- The moving half of a folding joint in a drone's arm. Datum: arm axis, at the pivot's station; X outward.
- Carries a carbon tube, 40 mm outside with a 1.5 mm wall, starting at X = 7. The tube may be drilled.
- Pivot: an upright M5 bolt, 25 mm to the side of the arm axis, in a fork with 28 mm between its lugs at their root, drafted to 28.3 mm at the bolt. The fixed fitting's end face is at X = 4.
- The fixed fitting carries half of a barrel on the side away from the pivot: thread 50 x 4 with 60° flanks from X = 10 to 30, then a cone from 23.3 mm radius at X = 32 to 21.5 mm at X = 60. This part completes it. The thread is right-handed and runs on from half to half, with a crest at X = 14 on the pivot's side, level with the arm axis.
- A sleeve screws over both halves and carries the flight load, 58 N m of vertical bending.
- Folded by hand; the hanging arm puts 7 N m on the pivot.
- Wet and dusty. 8,000 a year.

Once the sleeve is tight it carries the bending, so this part mainly has to fill its half of the barrel accurately and turn on the pivot. Glass-filled nylon can be moulded with the thread in place, which saves cutting a half thread.

The half barrel stops 0.5 mm short of the middle plane, so the two halves never meet before the cone is tight. Its inner face fits the tube with 0.05 mm for adhesive. Two moulded 5 mm pegs enter holes in the tube, setting its angle and backing up the bond.

The knuckle is 27.8 mm tall, leaving about 0.25 mm at each lug beside the bolt, and a short web joins it to the barrel. Its bore is drilled to 5.1 mm after moulding, because a moulded taper would let the arm droop. The end face stands 0.3 mm off the fixed fitting.

CAD program (FreeCAD, mm):

```python
"""Arm hinge."""

import math

import FreeCAD as App
import Part
from FreeCAD import Vector

PIVOT_SIDE = 25
TUBE_D = 40
CARBON_FROM = 7
CARBON_WALL = 1.5
FITTING_FACE = 4
LUG_FROM = 14
THREAD_D, THREAD_PITCH, THREAD_FROM, THREAD_TO, SHELL_END = 50, 4, 10, 30, 60
THREAD_CREST = 0.5
THREAD_ANGLE = 60
CONE_R = (23.3, 21.5)
PEGS, PEG_D = (22, 46), 5
X, Y, Z = Vector(1, 0, 0), Vector(0, 1, 0), Vector(0, 0, 1)


def inset(points, d):
    """The counterclockwise polygon (x, y) with every side moved inward by d."""
    spots = [Vector(x, y, 0) for x, y in points]
    moved = []
    for k, p in enumerate(spots):
        a = (p - spots[k - 1]).normalize()
        b = (spots[(k + 1) % len(spots)] - p).normalize()
        moved.append(p + Z.cross(a + b) * (d / (1 + a.dot(b))))
    return moved


def outline(points):
    return Part.makePolygon(points + points[:1])


def twin_pad(points, half, draft=0.7):
    """A pad drafted both ways from a parting plane."""
    lean = half * math.tan(math.radians(draft))
    levels = [(-half, lean), (0, 0), (half, lean)]
    return Part.makeLoft([outline([p + Z * z for p in inset(points, d)]) for z, d in levels], True, True)


def turned(profile, seam=180):
    """The profile (radius, height) revolved about Z, with its seam at the given angle."""
    c, s = math.cos(math.radians(seam)), math.sin(math.radians(seam))
    face = Part.Face(outline([Vector(r * c, r * s, h) for r, h in profile]))
    return face.revolve(Vector(0, 0, 0), Z, 360)


def threaded_shell():
    """The threaded and coned barrel of which each hinge half carries one side."""
    crest, root = THREAD_D / 2, CONE_R[0]
    foot = root - 0.3
    half = THREAD_CREST / 2 + (crest - foot) * math.tan(math.radians(THREAD_ANGLE / 2))
    path = Part.Wire(Part.makeHelix(THREAD_PITCH, THREAD_PITCH, crest))
    tooth = outline([
        Vector(foot, 0, -half),
        Vector(crest, 0, -THREAD_CREST / 2),
        Vector(crest, 0, THREAD_CREST / 2),
        Vector(foot, 0, half),
    ])
    turn = path.makePipeShell([tooth], True, True)
    turns = [turn.translated(Z * u) for u in range(THREAD_FROM - THREAD_PITCH, THREAD_TO + 1, THREAD_PITCH)]
    ridge = turns[0].multiFuse(turns[1:]).common(turned([
        (root - 1, THREAD_FROM - 0.5),
        (crest + 1, THREAD_FROM + 1.5),
        (crest + 1, THREAD_TO - 1.5),
        (root - 1, THREAD_TO + 0.5),
    ]))
    barrel = turned([
        (18, FITTING_FACE + 0.3),
        (root, FITTING_FACE + 0.7),
        (root, THREAD_TO + 2),
        (CONE_R[1], SHELL_END - 0.4),
        (TUBE_D / 2 + 0.05, SHELL_END),
        (TUBE_D / 2 + 0.05, CARBON_FROM),
        (TUBE_D / 2 - 0.3, CARBON_FROM),
        (18, CARBON_FROM - 0.2),
    ])
    # the barrel's axis goes from Z to X, and its local X to Y
    lying = App.Placement(Vector(0, 0, 0), App.Rotation(Vector(1, 1, 1), 120))
    return barrel.fuse(ridge).transformed(lying.toMatrix())


KNUCKLE = LUG_FROM - 0.1


def arm_hinge_moulding():
    side = Part.makeBox(SHELL_END + 20, THREAD_D, THREAD_D + 20, Vector(-10, 0.5, -THREAD_D / 2 - 10))
    shell = threaded_shell().common(side)
    # the seam lies inside the pad
    knuckle = turned([(0, -KNUCKLE), (5.2, -KNUCKLE), (5.4, 0), (5.2, KNUCKLE), (0, KNUCKLE)], -45)
    knuckle.translate(Y * PIVOT_SIDE)
    pad = twin_pad([(0, 20), (4.6, 18.2), (CARBON_FROM - 0.1, 18.2), (CARBON_FROM - 0.1, 23), (3, 26)], KNUCKLE)
    lug = knuckle.fuse(pad).removeSplitter()
    pegs = [Part.makeCylinder(PEG_D / 2, 1 + CARBON_WALL, Vector(u, TUBE_D / 2 + 1, 0), -Y) for u in PEGS]
    return shell.multiFuse([lug] + pegs)


def make_arm_hinge():
    pivot = Part.makeCylinder(5.1 / 2, 2 * KNUCKLE + 2, Vector(0, PIVOT_SIDE, -KNUCKLE - 1), Z)
    return arm_hinge_moulding().cut(pivot)


result = make_arm_hinge()
Part.show(result)
```
